- Three of these hold two body plates of a pipe robot apart, 60 a year.
- The plates' facing sides are 130 mm apart. Each has a round seat for the spacer, 16.2 mm across and 3 mm deep.
- An M8 stainless tie rod runs through the middle and clamps the plates on the spacer. At its yield the rod pulls 16.5 kN.
- All three must be equally long, or the rear arm hinges stand askew.
- Outside in the wet, with mud.

The seats fix the outside at 16 mm and the length at 130 + 2 x 3 = 136 mm. What remains to choose is the wall and the metal.

A 3 mm wall leaves a 10 mm bore, so the rod passes with 1 mm all round. With 0.5 mm chamfers the end faces keep 98 mm². At the rod's yield that is 168 MPa, against about 275 for 6061-T6, so an overtightened nut stretches the rod before it crushes the spacer. Aluminium also keeps the piece light and stands the wet once anodised.

Both ends are faced on the lathe, because the length decides how square the plates stand. The outer chamfers lead the ends into their seats.

The model, in FreeCAD:

```python
"""Tail spacer."""

import FreeCAD as App
import Part
from FreeCAD import Vector

SPAN = 265
LEAD = 0.5
ROD_D = 16
PLATE_T = 30
MOTOR_PLATE_T = 25
FRONT_BAY = 80
SPACER_WALL = 3
SPACER_SOCKET = 3
REAR_BAY = SPAN - PLATE_T - MOTOR_PLATE_T - FRONT_BAY
TAIL_SPACER = (ROD_D, REAR_BAY + 2 * SPACER_SOCKET)

d, length = TAIL_SPACER

spacer = Part.makeCylinder(d / 2, length)
rims = [e for e in spacer.Edges if isinstance(e.Curve, Part.Circle)]
spacer = spacer.makeChamfer(LEAD, rims)

bore = Part.makeCylinder(d / 2 - SPACER_WALL, length + 2, Vector(0, 0, -1))
spacer = spacer.cut(bore)

result = spacer
Part.show(result)
```
